- Compound gear in a small robot servo, one stage before the output. 108,000 a year.
- Turns on a fixed 1.5 mm steel pin. Datum: the servo's mid-plane, z = 0.
- Driven by a pinion of 13 teeth, module 0.3, profile shift +0.45, at z 5.1 to 6.9; centre distance 9 mm, ratio 47:13.
- Drives a wheel of 35 teeth, module 0.4, profile shift -0.4, at z 7 to 9.4; also 9 mm away, ratio 3.5:1.
- Pressure angle 20°.
- Free height on the pin: z 5.2 to 9.6, between another gear and the cover.
- The output stalls at 0.61 N m and turns at up to 45 rpm. Greased for life in a closed case.

The ratios and the 9 mm centres fix the tooth counts: a wheel of 47 teeth at module 0.3, and a pinion of 10 at module 0.4. What remains is to make the pinion strong enough.

At stall it pushes with 0.61 / 0.007 = 87 N over 2.4 mm of tooth. That is 87 / (2.4 × 0.4) = 91 MPa before the tooth form, and about three times as much at the root. Plastic fails there; case-hardened 16MnCr5 has ample reserve and resists wear.

The pinion stands directly on the wheel, because the 4.4 mm of height has no room for a hob to run out. So the gear is metal injection moulded in one piece. The wheel is 1.5 mm thick and the pinion 2.7 mm long, with 0.1 mm free at each end.

A shift of +0.4 thickens the pinion's roots and leaves 0.9 mm of steel between them and the bore. The bore has 0.05 mm of play on the pin.

Sharp corners at the tooth roots would raise the stress well above that sum and start cracks in hardened steel. So the roots have a radius of a quarter module: 0.1 mm on the pinion and 0.075 mm on the wheel, whose involute flanks start only 0.085 mm above the root floor. The tips of the mating teeth leave room for both: they stay 0.1 mm clear of the pinion's root floor and 0.09 mm clear of the wheel's, and the radii end below them.

CAD program (CadQuery, mm):

```python
"""Third gear."""

import math
import cadquery as cq

PIN_D = 1.5
STAGES = [(0.3, 9, 41, 0.45, 2.7, 3.7), (0.3, 10, 50, 0.4, 3.9, 5.1), (0.3, 13, 47, 0.45, 5.3, 6.8), (0.4, 10, 35, 0.4, 7, 9.4)]
BACKLASH = 0.05
GEAR_GAP = 0.1
GEAR_PLAY = 0.05
PINION_ADDENDUM, WHEEL_ADDENDUM = 0.95, 1  # in modules; the pinions' tips keep a land
ROOT_RADIUS = 0.25  # in modules; ends below the tips of the mating teeth


def polar(radius, degrees):
    return radius * math.cos(math.radians(degrees)), radius * math.sin(math.radians(degrees))


def gear_outline(module, teeth, shift, addendum=PINION_ADDENDUM):
    """Involute spur teeth of 20 degrees, one of them centred on +x."""
    pitch, pressure = module * teeth / 2, math.radians(20)
    base, tip, root = pitch * math.cos(pressure), pitch + module * (addendum + shift), pitch - module * (1.25 - shift)
    half = (module * (math.pi / 2 + 2 * shift * math.tan(pressure)) - BACKLASH / 2) / (2 * pitch) + math.tan(pressure) - pressure
    width = lambda r: math.degrees(half - math.tan(math.acos(min(base / r, 1))) + math.acos(min(base / r, 1)))
    flank = [(r, width(r)) for r in (base, (base + tip) / 2, tip)]
    outline = cq.Workplane("XY").moveTo(*polar(base, -width(base)))
    for k in range(teeth):
        middle, following = 360 * k / teeth, 360 * (k + 1) / teeth
        up, down = [polar(r, middle - w) for r, w in flank], [polar(r, middle + w) for r, w in flank[::-1]]
        outline = (
            outline.threePointArc(up[1], up[2])
            .lineTo(*down[0])
            .threePointArc(down[1], down[2])
            .lineTo(*polar(root, middle + width(base)))
            .lineTo(*polar(root, following - width(base)))
            .lineTo(*polar(base, following - width(base)))
        )
    wire = outline.close().val()
    return wire.fillet2D(ROOT_RADIUS * module, [v for v in wire.Vertices() if math.hypot(v.X, v.Y) < root + 0.01])


def pad(outline, start, end):
    """Extrudes an outline along Z from start to end."""
    return cq.Workplane("XY").add(outline).toPending().extrude(end - start).translate((0, 0, start))


def wheel(stage):
    module, _, teeth, shift, low, top = STAGES[stage]
    return pad(gear_outline(module, teeth, -shift, WHEEL_ADDENDUM), low, top)


def compound_gear(stage, axle):
    """The wheel of one stage under the pinion of the next."""
    module, teeth, _, shift, _, top = STAGES[stage + 1]
    pinion = pad(gear_outline(module, teeth, shift), STAGES[stage][5], top + GEAR_GAP)
    return (
        wheel(stage)
        .union(pinion)
        .faces(">Z")
        .workplane(origin=(0, 0, 0))
        .hole(axle + GEAR_PLAY)
    )


result = compound_gear(2, PIN_D)
```
